When an air port on a washable robot is not in use, a steel screw cap closes it. The air itself is held by another seal; this part keeps wash water and dirt out of the joint under the cap's head.

The cap's head is 14 mm across. Below it a collar, 12.6 mm in diameter and 2.1 mm high, lands on the flat port face and sets the gap. The part lies round that collar. It should stay on the cap when the cap is taken off, and must bear 80 °C jets and disinfectant. Two ports per robot make 600 a year.

The collar already fixes the gap at 2.1 mm, so a plain flat ring of 2.5 mm silicone is squeezed by 0.4 / 2.5 = 16% when the cap lands. Overtightening cannot crush it.

The bore is 12.2 mm. Stretched over the 12.6 mm collar by about 3%, the ring grips the cap and comes away with it, so it is not lost in the product.

Its outside is 15 mm, 0.5 mm beyond the head all round, so the rubber covers the whole joint and no steel edge overhangs a hidden gap. The ring is therefore only 1.4 mm wide.

Silicone bears the heat and cleaning agents. With a flat shape and 600 a year, cutting from sheet by laser needs no tool.

CAD program (CadQuery, mm):

```python
"""Air cap washer. It is stretched over the cap's collar, and stays there when the cap comes off."""

import cadquery as cq

SOFT_PRESS = 0.4  # by which the bore is smaller than the collar
AIR_CAP = (14, 8, 10)
AIR_STOP = 12.6
WASHER_THICKNESS = 2.5


def make_cap_washer(outside, bore):
    return (
        cq.Workplane("XY")
        .circle(outside / 2)
        .circle(bore / 2)
        .extrude(WASHER_THICKNESS)
    )


result = make_cap_washer(AIR_CAP[0] + 1, AIR_STOP - SOFT_PRESS)
```
